- Load surface of a stair climber: 420 kg, at least 700 x 450 mm.
- Datum: the tilt axis, level with the load face. The face may begin 57 mm ahead of it.
- A quarter of the load, 1.03 kN, may stand on one foot.
- Leaned back 10°, the load pushes rearward with 715 N and must be stopped.
- Two beams, 31.75 mm wide, run lengthwise underneath at 158.5 mm from the middle.
- When closed, the deck lies over track covers that are 490 mm wide overall; their roofs are 6 mm below the load face.
- A bar 44.5 mm high stiffens the front edge from behind, with M8 threads 136 mm from the middle and 41 mm below the face.
- Two posts, 28.6 mm wide, fold forward above the beams, with 17.6 mm under them at the face's rear edge.
- Rain and scratches. 300 a year.

One folded sheet gives floor, stop and edges without seams on the load face. The covers leave less than 6 mm, so I take 4.76 mm 5052-H32, which folds well. The 6 mm inside radius is a little under the usual 1.5 thicknesses, so it needs a trial bend. One foot midway between the beams, 285 mm apart, makes about 68 MPa in a strip half as wide as that, held at both ends.

The face measures 775 x 514 mm. The side flanges, 32 mm deep, hang 7 mm outside the covers and stiffen the overhang. The front lip is 65 mm deep, enough to cover the bar, with two holes for its M8 bolts.

The heel stands 64 mm up at the rear and stops the load; 715 N at its top edge gives under 30 MPa. Two notches, 31.75 mm wide and open from 16 mm above the face, let the posts fold through with 1.5 mm under them. The blank is laser-cut, and its edges are brushed before folding.

The part in CadQuery (millimetres):

```python
"""Deck."""

import cadquery as cq

SIDES = (1, -1)  # right, left
CLEAR = {3: 3.4, 4: 4.5, 5: 5.5, 6: 6.6, 8: 9}  # clearance holes, ISO 273
FINE_EDGE = 0.3
RELIEF = 0.5  # from a fold to the cut beside it, where two folds meet
DECK_T, DECK_HALF, DECK_FRONT, DECK_REAR = 4.76, 257, -832, -57
DECK_R = 6  # inside radius of the folds
FLANGE_H, LIP_H, LIP_R, HEEL_H, HEEL_R = 32, 65, 25, 64, 35
LIP_BOLT = (136, -41)
POST_X = 158.5
POST_D = 50.8
HINGE = (-18.6, 44)
CHEEK_GAP = 31.75


def brushed(blank, t, bends, edge=FINE_EDGE):
    """A sheet, t thick and too large or limp for the tumbler, with its cut edges broken on both faces but for round holes; bends are the lengths of its bend lines.
    Brushing is bench work that the head of the laser program calls for, and no machine's step"""
    smooth = (t, *bends)
    return (
        blank.edges()
        .filter(lambda e: not e.IsClosed() and all(abs(e.Length() - length) > 0.01 for length in smooth))
        .chamfer(edge)
    )


DECK_FOLD = DECK_R + DECK_T

low = -DECK_FOLD - RELIEF
front, rear, half = DECK_FRONT - low, DECK_REAR - DECK_R - RELIEF, DECK_HALF + low
leg = -DECK_FOLD - 1

sides = (
    cq.Workplane("XZ", origin=(0, front, 0))
    .moveTo(DECK_HALF, leg)
    .lineTo(DECK_HALF, -DECK_FOLD)
    .tangentArcPoint((-DECK_FOLD, DECK_FOLD))
    .lineTo(DECK_FOLD - DECK_HALF, 0)
    .tangentArcPoint((-DECK_FOLD, -DECK_FOLD))
    .lineTo(-DECK_HALF, leg)
    .lineTo(DECK_T - DECK_HALF, leg)
    .lineTo(DECK_T - DECK_HALF, -DECK_FOLD)
    .tangentArcPoint((DECK_R, DECK_R))
    .lineTo(DECK_HALF - DECK_FOLD, -DECK_T)
    .tangentArcPoint((DECK_R, -DECK_R))
    .lineTo(DECK_HALF - DECK_T, leg)
    .close()
    .extrude(front - rear)
)

ends = (
    cq.Workplane("YZ")
    .moveTo(DECK_REAR, HEEL_H)
    .lineTo(DECK_REAR, DECK_R)
    .tangentArcPoint((-DECK_R, -DECK_R))
    .lineTo(DECK_FRONT + DECK_FOLD, 0)
    .tangentArcPoint((-DECK_FOLD, -DECK_FOLD))
    .lineTo(DECK_FRONT, leg)
    .lineTo(DECK_FRONT + DECK_T, leg)
    .lineTo(DECK_FRONT + DECK_T, -DECK_FOLD)
    .tangentArcPoint((DECK_R, DECK_R))
    .lineTo(DECK_REAR - DECK_R, -DECK_T)
    .tangentArcPoint((DECK_FOLD, DECK_FOLD))
    .lineTo(DECK_REAR + DECK_T, HEEL_H)
    .close()
    .extrude(half, both=True)
    .edges("|Y and >Z")
    .fillet(HEEL_R)
)

# the lip reaches past the side flanges; its corners stay open
lip = (
    cq.Workplane()
    .box(2 * DECK_HALF, DECK_T, LIP_H + low, centered=(True, False, False))
    .translate((0, DECK_FRONT, -LIP_H))
    .edges("|Y and <Z")
    .fillet(LIP_R)
    .faces("<Y")
    .workplane(origin=(0, 0, 0))
    .pushPoints([(k * LIP_BOLT[0], LIP_BOLT[1]) for k in SIDES])
    .hole(CLEAR[8])
)

flange_front = DECK_FRONT + DECK_T + 0.5
flange = (
    cq.Workplane()
    .box(DECK_T, DECK_REAR - flange_front, FLANGE_H + low, centered=False)
    .translate((DECK_HALF - DECK_T, flange_front, -FLANGE_H))
    .edges("|X and >Y and <Z")
    .fillet(8)
)

# the folded posts stay clear of the heel
post_gaps = (
    cq.Workplane(origin=(0, DECK_REAR, HINGE[1] - POST_D / 2 - 2.5))
    .pushPoints([(k * POST_X, 0) for k in SIDES])
    .box(CHEEK_GAP, DECK_T, HEEL_H, centered=(True, False, False))
)

deck = sides.union(ends).union(lip).union(flange).union(flange.mirror("YZ")).cut(post_gaps)

result = brushed(deck, DECK_T, (2 * half, rear - front))
```
